A palletizing robot turns on a hollow reducer filled with grease, and its cables rise through the middle. We need the fixed tube that keeps grease and cables apart, 60 a year. Take the base's upper face as datum. The base has a socket there, 70 mm in diameter and 11 deep, with four M5 threads on an 83 circle. The reducer's bore round the foot is 100 mm. From 58 mm up, a gear with a 73 mm bore turns round the tube, and from 129.8 to 136.8 a lip seal for a 70 mm shaft runs on it. The tube may end no higher than 138.5, where a guard bush of 62 mm outside diameter is pressed into its mouth. The load is only the seal's drag and the rubbing of twisting cables.

The seal sets the outside at 70 mm and the bush sets the bore at 62, which leaves a 4 mm wall. That is ample for seal drag. I turn the piece from S355 hollow bar, so that the seal's track and the spigot are round and on one axis.

The spigot is 69.96 in diameter and 8 long, so it centres in the 11 deep socket without touching its floor. It goes in with liquid sealant all round, and so does the flange's underside, since grease would otherwise creep through the 0.04 mm of play and down to the cables. Above it a flange of 96 × 8 takes the four M5 screws and leaves 2 mm all round in the reducer's bore. The gear clears the tube by 1.5 mm.

The tube ends at 138.5. Its last 2 mm taper by 1 mm in radius, so that the seal's lip slides on without being cut. The bore is chamfered at both ends, for the bush at the top and for the cables below.

The part in FreeCAD (millimetres):

```python
"""Cable tube."""

import math
import FreeCAD as App
import Part
from FreeCAD import Vector

CLEAR = {3: 3.4, 4: 4.5, 5: 5.5, 6: 6.6, 8: 9, 10: 11, 12: 13.5, 16: 17.5}


def ring_of(circle, count, start=0):
    return [(circle / 2 * math.cos(a), circle / 2 * math.sin(a)) for a in (math.radians(start + 360 * k / count) for k in range(count))]


FIT = 0.04
LEAD = 1  # lead-in chamfers
SKIM = 0.5  # what comes off a seat after welding
FLOOR_T = 30
RING_H = 155
PEDESTAL_T = 36
PEDESTAL_SPIGOT = 5
PEDESTAL_Z = FLOOR_T + RING_H
TURN_Z = PEDESTAL_Z + PEDESTAL_T
CABLE_TUBE_D, CABLE_TUBE_BORE, CABLE_FLANGE_D, CABLE_FLANGE_T = 70, 62, 96, 8
CABLE_TUBE_SCREWS = ring_of(83, 4, 45)
TURN_CASE_H = 115
TABLE_T = 30 - SKIM
TABLE_SPOT = 1
TABLE_Z = TURN_Z + TURN_CASE_H - TABLE_SPOT
DISC_Z = TABLE_Z + TABLE_T


def at(spots, z):
    return [Vector(x, y, z) for x, y in spots]


def drilled(shape, places, d, depth):
    return shape.cut([Part.makeCylinder(d / 2, depth, p, Vector(0, 0, -1)) for p in places])


def revolved(profile):
    """The solid of a half section (r, z)."""
    points = [Vector(r, 0, z) for r, z in profile]
    face = Part.Face(Part.makePolygon(points + points[:1]))
    return face.revolve(Vector(0, 0, 0), Vector(0, 0, 1), 360)


CABLE_TUBE_H = DISC_Z - TURN_Z - PEDESTAL_SPIGOT
CABLE_TUBE_PROFILE = [(CABLE_TUBE_BORE / 2 + LEAD, -8), (CABLE_TUBE_D / 2 - LEAD, -8), ((CABLE_TUBE_D - FIT) / 2, LEAD - 8), ((CABLE_TUBE_D - FIT) / 2, 0), (CABLE_FLANGE_D / 2, 0),
                      (CABLE_FLANGE_D / 2, CABLE_FLANGE_T), (CABLE_TUBE_D / 2, CABLE_FLANGE_T), (CABLE_TUBE_D / 2, CABLE_TUBE_H - 2 * LEAD), (CABLE_TUBE_D / 2 - LEAD, CABLE_TUBE_H),
                      (CABLE_TUBE_BORE / 2 + LEAD, CABLE_TUBE_H), (CABLE_TUBE_BORE / 2, CABLE_TUBE_H - LEAD), (CABLE_TUBE_BORE / 2, LEAD - 8)]

tube = revolved(CABLE_TUBE_PROFILE)
tube = drilled(tube, at(CABLE_TUBE_SCREWS, CABLE_FLANGE_T), CLEAR[5], CABLE_FLANGE_T)

result = tube
Part.show(result)
```
